Four 4 mm motor leads roll in a U round a hollow steel shaft inside a robot's forearm joint, which turns ±180°. This piece turns with the shaft and is the front wall of their room. The shaft has a seat of 82.13 mm diameter, 4 mm long, in front of which it steps up to 100 mm; the housing's bore round it is 118 mm and stands still. The outermost lead reaches a radius of 57 mm. The joint warms up to about 65 °C, and nothing may come loose or let a lead slip past. Yearly need: 200.

The leads push on this wall only lightly, so a plain ring of 6061-T6 is enough, 4 mm thick to match its seat. It is turned from thick-walled tube, which wastes little metal.

Its outside is 116.5 mm. That covers the outermost lead and leaves 0.75 mm to the fixed bore, too little for a 4 mm lead to enter. Small chamfers take the edges off where the leads run.

I press it on rather than give it screws, whose heads would chafe the leads. The bore is 82.00 mm, so the fit is 0.13 mm tight. Aluminium grows more than steel: over 45 K the fit loses 82 × 45 × 0.0000115 = 0.04 mm, and 0.09 mm remains. Cold, the hoop stress stays below 70,000 × 0.13 / 82 = 111 MPa, well within this alloy. The step in the shaft sets its place.

CAD program (CadQuery, mm):

```python
"""Front loop ring."""

import cadquery as cq

ROLL_REDUCER_OUTPUT = 76
ROLL_BORE = 118

chamfer = 0.4

LOOP_RING = (ROLL_BORE - 1.5, 4)
RING_SEAT = ROLL_REDUCER_OUTPUT + 6

result = (
    cq.Workplane("XY")
    .circle(LOOP_RING[0] / 2)
    .circle(RING_SEAT / 2)
    .extrude(LOOP_RING[1])
    .faces("|Z")
    .edges()
    .chamfer(chamfer)
)
```
